- Guides and seals a 35 mm push rod where it leaves a linear actuator, and carries the lower end of its bellows.
- Datum: the underside of the head's 10 mm web, with a 50 mm bore through it. Heights are upward.
- Below the datum: a pocket 70.5 mm square. A tube, 70 mm square outside and 62 inside, clamps the part from 4 mm below with 20 kN.
- Bought items to hold: a plain bush 35 × 39 × 30 and a wiper 35 × 43 × 5, outermost.
- A sheet cover closes in to 26 mm from the axis and ends at 64 mm; the bellows' 12 mm cuff must sit above it.
- The middle of the rod's other support comes no nearer than 52 mm below the datum.
- If the rod overruns, a buffer 48 mm across strikes from below.
- 120 a year.

Bush, wiper and head must share one axis, so all the seats are turned in one chucking from 6061 bar.

A flange 69 mm across and 4 mm thick drops into the pocket and is clamped between head and tube, so no screws are needed. Above it, 50.05 mm presses into the web over its 10 mm. The rest is relieved to 49.4 mm, which passes inside the cover and takes the bellows' cuff.

The body rises 84 mm so that the cuff sits at 72 to 84 mm, clear of the cover. That height also puts the bush's middle 64 mm up, 116 mm from the rod's other support at full reach, which steadies the rod.

The wiper's seat leaves a 3.2 mm wall. Below the bush the bore opens to 36.5 mm so that the rod touches only the bush, and the flat lower face meets the buffer.

The part in CadQuery (millimetres):

```python
"""Rod guide."""

import cadquery as cq

HEAD_Z, HEAD_T, HEAD_POCKET = 772, 34, 24
GUIDE_D, GUIDE_PRESS, GUIDE_FLANGE_D, GUIDE_FLANGE, GUIDE_TOP = 50, 0.05, 69, 4, 880  # the tie rods clamp the flange between head and outer tube
GUIDE_Z = HEAD_Z + HEAD_POCKET
ROD_BUSH_D, ROD_BUSH_L, WIPER_D, WIPER_L = 39, 30, 43, 5
ROD_D = 35


def turned(profile):
    """Revolves the (radius, height) points about z."""
    return cq.Workplane("XZ").polyline(profile).close().revolve(360, (0, 0), (0, 1))


GUIDE_L, GUIDE_SEAT = GUIDE_TOP - GUIDE_Z, HEAD_T - HEAD_POCKET
GUIDE_OUTSIDE = [(GUIDE_FLANGE_D / 2 - 0.5, -GUIDE_FLANGE), (GUIDE_FLANGE_D / 2, 0.5 - GUIDE_FLANGE), (GUIDE_FLANGE_D / 2, 0), ((GUIDE_D + GUIDE_PRESS) / 2, 0), ((GUIDE_D + GUIDE_PRESS) / 2, GUIDE_SEAT), (GUIDE_D / 2 - 0.3, GUIDE_SEAT + 1.5), (GUIDE_D / 2 - 0.3, GUIDE_L - 0.7), (GUIDE_D / 2 - 1, GUIDE_L)]
GUIDE_INSIDE = [(WIPER_D / 2 + 0.5, GUIDE_L), (WIPER_D / 2, GUIDE_L - 0.5), (WIPER_D / 2, GUIDE_L - WIPER_L), (ROD_BUSH_D / 2 + 0.5, GUIDE_L - WIPER_L), (ROD_BUSH_D / 2, GUIDE_L - WIPER_L - 0.5), (ROD_BUSH_D / 2, GUIDE_L - WIPER_L - ROD_BUSH_L), (ROD_D / 2 + 0.75, GUIDE_L - WIPER_L - ROD_BUSH_L), (ROD_D / 2 + 0.75, 1 - GUIDE_FLANGE), (ROD_D / 2 + 1.75, -GUIDE_FLANGE)]

result = turned(GUIDE_OUTSIDE + GUIDE_INSIDE)
```
